This link of a welding robot carries two joint drives at right angles. Measure from the point where their axes cross.

- **J3 drive:** its flange, Ø100, seats at 110 mm. Its Ø82 body points inward and, with brake and circuit board, reaches to 41 mm from the crossing. A narrow cable holder behind the board reaches to 17 mm. Twelve M4 screws lie on Ø91.
- **J4 drive:** its flange, Ø90, seats at 102 mm. Its Ø61 body, with brake and board, reaches to 46 mm, and its cable holder to 22 mm. Twelve M3 screws lie on Ø84.
- Each circle also has a dowel midway between two screws, 4 mm at J3 and 3 mm at J4.
- **Upper arm:** its Ø132 end stands at 75.6 mm on the J3 axis. Beyond it there is a Ø112 bore.
- **Forearm:** Ø116 at the J4 joint.

Peak loads are 217 Nm of torque at J3 and 170 Nm of tilting at J4. A fitter must reach the plugs between the drives. Expect spatter and water, to IP67. We need 1,000 a year.

The two drives nearly meet in the middle, so the part is a hollow bend with one large opening. I cast it in A356 in a gravity die, with a sand core for the room inside, then mill both seats and the cover face.

The J3 seat lies 35 mm inside the upper arm. A Ø102 nose reaches it, 5 mm clear of the bore all round. Bored to Ø82, it keeps a 10 mm wall, enough for M4 threads 11 mm deep. The J4 seat is a 9 mm end wall, tapped through.

Elsewhere the wall is 5.5 mm. At the J4 end, 170 Nm makes only 170,000 / 50,400 = 3.4 MPa, so casting sets that wall.

The opening faces away from J3 and is tilted 21°, which gives a driver a way in to both drives. Its rim has lugs for five M4 cover screws and an earth stud.

The model, in build123d:

```python
"""Elbow."""

import math
from functools import cache
from build123d import *

class Sizes:
    """A named set of sizes."""

    def __init__(self, **sizes):
        self.__dict__.update(sizes)


SHOULDER_Z = 245
UPPER_ARM = 540
ARM_OFFSET = 220
ELBOW_Z = SHOULDER_Z + UPPER_ARM
J2_SEAM = 120
J3_SEAM = 75
J4_SEAM = 102
J3_NOSE, NOSE_D = 35, 102  # the elbow carries its J3 drive this far inside the upper arm
GAP = 0.6
EDGE = 0.4
PITCH = {2.5: 0.45, 3: 0.5, 4: 0.7, 5: 0.8, 6: 1, 8: 1.25, 10: 1.5, 12: 1.75, 16: 2}
LARGE = Sizes(name="large", shaft=25, bore=20, seat=30, tube=18, bearing="6805", race=28.8, bearing_d=37, bearing_w=7, lip_d=33, lip_w=4,
              flange=7, rear_wall=10, brake_d=60, brake_l=18, brake_circle=52, code_d=34, pole=1.5, board_d=78, post_circle=70, post=25, bush=4, bundle=7,
              flat=0.6, circlip=1.2, groove=22.9, land=1.7, nose=22, nose_seal=4, spigot=3, cap_d=52, cap_circle=45)
SMALL = Sizes(name="small", shaft=17, bore=13, seat=20, tube=12, bearing="6803", race=19.9, bearing_d=26, bearing_w=5, lip_d=23, lip_w=3,
              flange=5, rear_wall=7.5, brake_d=39, brake_l=13, brake_circle=33.5, code_d=29, pole=1.28, board_d=59, post_circle=51, post=20, bush=3, bundle=4.8,
              flat=0.45, circlip=1, groove=15.2, land=1.2, nose=15, nose_seal=3, spigot=2.5, cap_d=41, cap_circle=34)
SIZE_25 = Sizes(name="25", core=LARGE, ratio=120, gear_d=100, gear_l=37, cup_d=63, boss_d=45, bolt=4, bolt_circle=91, bolts=12, case_d=82,
                stator_d=76, stack=20, rotor_d=54, sensor_d=80, sensor_l=12, floor=5, rim_d=60, hub_d=45, hub=5, hub_circle=34, hubs=8, hub_screw=12,
                out=5, out_circle=70, outs=8, out_screw=16, spoke=3, web=7, seal_d=112, seal_w=6, dowel=4, throat=104, roller_circle=77, roller=3,
                rollers="crossed", rows=(0,))
SIZE_17 = Sizes(name="17", core=SMALL, ratio=100, gear_d=75, gear_l=26, cup_d=44, boss_d=30, bolt=3, bolt_circle=68, bolts=8, case_d=61,
                stator_d=55, stack=15, rotor_d=38, sensor_d=58, sensor_l=11, floor=5, rim_d=41, hub_d=30, hub=4, hub_circle=22, hubs=6, hub_screw=12,
                out=4, out_circle=49, outs=6, out_screw=12, spoke=3, web=6, seal_d=83, seal_w=4, dowel=3, throat=79, roller_circle=55, roller=3,
                rollers="crossed", rows=(0,))
SIZE_17W = Sizes(**{**vars(SIZE_17), **dict(gear_d=90, bolt_circle=84, bolts=12, sensor_d=70, rim_d=53, hub_d=42, hub_circle=34, hubs=8, out_circle=61, outs=8,
                                            out_screw=16, spoke=2.5, seal_d=98, throat=93, roller_circle=70, roller=5)})
SEAT_WALL = 9
DOWEL_L = 10
ARM_ROWS = [(0, 79), (60, 73), (130, 65), (210, 59), (290, 56), (360, 56), (430, 59), (490, 64), (UPPER_ARM, 68)]
ARM_FOOT = Sizes(barrel=[(0, 79), (ARM_OFFSET - J2_SEAM - GAP, 79)], limb=ARM_ROWS, blend=0.3, full=2, wall=6, tilt=21, off=27, screws=(0, 38, 112), earth=62)
ARM_HEAD = Sizes(barrel=[(0, 68), (60, 68), (ARM_OFFSET - J3_SEAM - GAP, 66)], limb=[(UPPER_ARM - y, r) for y, r in ARM_ROWS[::-1]],
                 blend=0.4, full=2, wall=6, tilt=23, off=13, screws=(0, 40, 114), earth=77)
ELBOW = Sizes(barrel=[(0, 70), (50, 67), (J3_SEAM, 66)], limb=[(0, 70), (50, 65), (J4_SEAM, 58)], blend=0.17, full=2, wall=5.5, tilt=21, off=22, screws=(0, 38, 126), earth=90)
RIM_DEPTH, COVER_THREAD = 9, 8
SCREW_INSET = 7.5
EARTH_INSET = 14
EARTH_LUG = 11
LOOM_CLIP = Sizes(angle=-62, bore=6, reach=11, wide=9)  # in the head of the upper arm


def frame(origin, x_dir, z_dir):
    return Plane(origin, x_dir, z_dir).location


ELBOW_AT = frame((0, 0, ELBOW_Z), (0, 1, 0), (0, 0, 1))
J3 = Sizes(name="J3", size=SIZE_25, carrier="elbow", driven="upper arm", nose=J3_NOSE, limit=285, at=frame((0, J3_SEAM + J3_NOSE, ELBOW_Z), (0, 0, 1), (0, -1, 0)))
J4 = Sizes(name="J4", size=SIZE_17W, carrier="elbow", driven="forearm", nose=0, limit=190, at=frame((-J4_SEAM, 0, ELBOW_Z), (0, 0, -1), (1, 0, 0)))


def polar(d, angle):
    return d / 2 * math.cos(math.radians(angle)), d / 2 * math.sin(math.radians(angle))


def circle_of(d, count, start=None):
    """A bolt circle; unless told otherwise it straddles the X axis."""
    return [polar(d, (180 / count if start is None else start) + 360 * k / count) for k in range(count)]


def stepped(outside, bore=None, edge=EDGE):
    """A solid of revolution about Z with its corners chamfered. Outside and bore are each a starting height,
    then steps (diameter, up to) or cones (from diameter, to diameter, up to)."""
    def line(z, *steps):
        points = []
        for *d, to in steps:
            points += [Vector(d[0] / 2, z), Vector(d[-1] / 2, to)]
            z = to
        return points

    ring = line(*outside) + line(*(bore or [outside[0], (0, outside[-1][-1])]))[::-1]
    ring = [p for p, q in zip(ring, ring[1:] + ring[:1]) if (p - q).length > 1e-6]
    corners = []
    for a, p, b in zip(ring[-1:] + ring, ring, ring[1:] + ring[:1]):
        back, on = (a - p).normalized(), (b - p).normalized()
        sharp = edge and p.X > 0 and on.cross(back).Z > 0.99 and min((a - p).length, (b - p).length) > 2.2 * edge
        corners += [p + back * edge, p + on * edge] if sharp else [p]
    with BuildPart() as part:
        with BuildSketch(Plane.XZ):
            Polygon(*corners, align=None)
        revolve(axis=Axis.Z)
    return part.part


def pins(d, points, z0, z1, at=Location()):
    return [at * Solid.make_cylinder(d / 2, abs(z1 - z0), Plane((x, y, min(z0, z1)))) for x, y in points]


def drill(d, points, z0, z1, at=Location()):
    add(pins(d, points, z0, z1, at), mode=Mode.SUBTRACT)


def tap_blind(d, points, mouth, to, at=Location()):
    """Tapped holes, drilled three pitches deeper."""
    drill(d - PITCH[d], points, mouth, to + math.copysign(3 * PITCH[d], to - mouth), at)
    drill(d, points, mouth, to, at)


CENTRE = [(0, 0)]


def radius(rows, x):
    """The radius at x on a smooth curve through the rows, which starts level at the ball."""
    x = min(max(x, 0), rows[-1][0])
    rates = [(b[1] - a[1]) / (b[0] - a[0]) for a, b in zip(rows, rows[1:])]
    slopes = [0, *(2 * p * q / (p + q) if p * q > 0 else 0 for p, q in zip(rates, rates[1:])), rates[-1]]
    k = max(i for i in range(len(rates)) if rows[i][0] <= x)
    h = rows[k + 1][0] - rows[k][0]
    t = (x - rows[k][0]) / h
    return rows[k][1] + h * (t * t * (3 - 2 * t) * rates[k] + t * (1 - t) ** 2 * slopes[k] - t * t * (1 - t) * slopes[k + 1])


def depth(k, x, y, z):
    """How far a point lies under a knuckle's skin. The fillet between barrel and limb fades out toward the sides."""
    t = min(max(1 - x / k.barrel[0][1], 0), 1)
    n = 2 + (k.full - 2) * t * t * (3 - 2 * t) * (y < 0)
    barrel = radius(k.barrel, x) - (math.hypot(min(x, 0), z) ** n + abs(y) ** n) ** (1 / n)
    limb = radius(k.limb, y) - math.hypot(x, min(y, 0), z)
    width = k.blend * min(max(min(x, y), 1e-6), k.barrel[0][1])
    return max(barrel, limb) + max(width - abs(barrel - limb), 0) ** 2 / (4 * width)


def on_skin(k, start, way, wall=0):
    """Where a ray from inside comes to lie one wall under the skin."""
    ray, near, far = list(zip(start, way.normalized())), 0, 200
    while far - near > 1e-5:
        mid = (near + far) / 2
        near, far = (mid, far) if depth(k, *(p + d * mid for p, d in ray)) > wall else (near, mid)
    return start + way.normalized() * near


def rib(k, centre, way, wall):
    """The upper half of the section through a point of the spine that holds the given way and Z."""
    up = Vector(0, 0, 1)
    inner, high, outer = ((on_skin(k, centre, w, wall) - centre).length for w in (way, up, -way))
    turns = [math.pi * i / 12 for i in range(13)]
    points = [on_skin(k, centre, way * (math.cos(t) * (inner if t < math.pi / 2 else outer)) + up * (high * math.sin(t)), wall) for t in turns]
    return Wire([Edge.make_spline(points, [up * high, up * -high], parameters=turns, scale=False)])


def ribs(k, wall, length):
    """Sections along the barrel, in a fan round the inside corner, and along the limb."""
    end, ball = k.barrel[-1][0], k.barrel[0][1]
    px, py = (n if n < ball + 45 else ball + 22 for n in (end, length))
    count = math.ceil((end - px) / 16)
    cuts = [(Vector(end - (end - px) * i / count, 0), Vector(0, 1)) for i in sorted({0.4, *range(count)}) if count]
    corner = math.atan2(px, py)
    for turn in [corner * i / 6.5 for i in range(7)] + [math.pi / 2 - (math.pi / 2 - corner) * i / 6.5 for i in range(6, -1, -1)]:
        way = Vector(math.sin(turn), math.cos(turn))
        cuts.append((Vector(px, py) - way * (py / way.Y if turn < corner else px / way.X), way))
    count = math.ceil((length - py) / 24)
    cuts += [(Vector(0, py + (length - py) * (i + 1) / count), Vector(1, 0)) for i in range(count)]
    return [rib(k, centre, way, wall) for centre, way in cuts]


def lofted(sections):
    """A loft through half sections, mirrored about the parting plane and closed at both ends."""
    half = Shell.make_loft(sections).face()
    ends = [Face(Wire([w.edge(), w.edge().mirror(Plane.XY)])) for w in (sections[0], sections[-1])]
    return Solid(Shell([half, half.mirror(Plane.XY), *ends])).fix()


@cache
def skin(k, wall=0):
    return lofted(ribs(k, wall, 200 if k in (ARM_FOOT, ARM_HEAD) else k.limb[-1][0]))


def cover_plane(k):
    """The machined face under a cover; its X runs toward the limb."""
    c, s = polar(2, k.tilt)
    return Plane((-c * k.off, -s * k.off, 0), (-s, c, 0), (-c, -s, 0))


def on_rim(k, angle, wall, z=0):
    plane = cover_plane(k).offset(z)
    c, s = polar(2, angle)
    p = plane.to_local_coords(on_skin(k, plane.origin, plane.x_dir * c + plane.y_dir * s, wall))
    return p.X, p.Y


@cache
def cover_screws(k):
    return [tuple(round(v, 1) for v in on_rim(k, a, SCREW_INSET)) for a in sorted({side * a % 360 for a in k.screws for side in (1, -1)})]


@cache
def rim(k, wall, z=0):
    with BuildSketch() as sketch:
        with BuildLine():
            Spline([on_rim(k, a, wall, z) for a in range(-177, 180, 6)], periodic=True)
        make_face()
    return sketch.face()


@cache
def opening(k):
    """The hole under a cover, with a lug for each screw."""
    with BuildSketch() as sketch:
        add(rim(k, k.wall + 2))
        with Locations(cover_screws(k)):
            Circle(7, mode=Mode.SUBTRACT)
    return sketch.face()


def beyond(k, z=0):
    """All that lies more than z outside the cover's plane."""
    return cover_plane(k) * Solid.make_box(500, 300, 150, Plane((-250, -150, z)))


def lug(k, angle):
    return tuple(round(v, 1) for v in on_rim(k, angle, EARTH_INSET))


def lug_angles(k):
    return [k.earth] + [LOOM_CLIP.angle] * (k is ARM_HEAD)


def rim_holes(k):
    return cover_screws(k) + [lug(k, angle) for angle in lug_angles(k)]


def hatch(k, out=1):
    """The opening through the rim, less the lugs for earth stud and loom clip"""
    with BuildSketch() as sketch:
        add(opening(k))
        for angle in lug_angles(k):
            SlotCenterPoint(on_rim(k, angle, k.wall), lug(k, angle), EARTH_LUG, mode=Mode.SUBTRACT)
    return cover_plane(k) * Solid.extrude(Pos(0, 0, -RIM_DEPTH) * sketch.face(), (0, 0, RIM_DEPTH + out))


def bolt_points(s):
    return circle_of(s.bolt_circle, s.bolts)


def seat_dowel(s):
    return [polar(s.bolt_circle, 180)]


def seat_wall(j, link_at):
    """The end wall on which a link carries its drive."""
    return pins(j.size.gear_d + 50, CENTRE, j.nose - 5, j.nose + SEAT_WALL, link_at.inverse() * j.at)


def cut_seat(j, link_at):
    s, at = j.size, link_at.inverse() * j.at
    add(at * stepped([-1, (s.case_d + 3, s.case_d, 0.5), (s.case_d, j.nose + SEAT_WALL + 1)], edge=0), mode=Mode.SUBTRACT)
    if j.nose:
        tap_blind(s.bolt, bolt_points(s), 0, SEAT_WALL + 2, at)
    else:
        drill(s.bolt, bolt_points(s), -1, SEAT_WALL + 1, at)
    drill(s.dowel, seat_dowel(s), -1, DOWEL_L - 4, at)


def hollow(inside, covers, walls):
    """A link's room: short of its cover rims and end walls."""
    with BuildPart() as part:
        add(inside)
        for k, at in covers:
            add(at * beyond(k, -RIM_DEPTH), mode=Mode.SUBTRACT)
        add(walls, mode=Mode.SUBTRACT)
    return part.part


@cache
def elbow_room():
    return hollow(skin(ELBOW, ELBOW.wall), [(ELBOW, Location())], seat_wall(J3, ELBOW_AT) + seat_wall(J4, ELBOW_AT))


def cut_hatch(k, at=Location()):
    add(at * beyond(k), mode=Mode.SUBTRACT)
    add(at * hatch(k), mode=Mode.SUBTRACT)
    tap_blind(4, rim_holes(k), 1, -COVER_THREAD, at * cover_plane(k).location)


with BuildPart() as part:
    add(skin(ELBOW))
    add(ELBOW_AT.inverse() * J3.at * stepped([0, (NOSE_D, J3_NOSE + 1)], edge=0))
    cut_hatch(ELBOW)
    add(elbow_room(), mode=Mode.SUBTRACT)
    cut_seat(J3, ELBOW_AT)
    cut_seat(J4, ELBOW_AT)

result = part.part
```
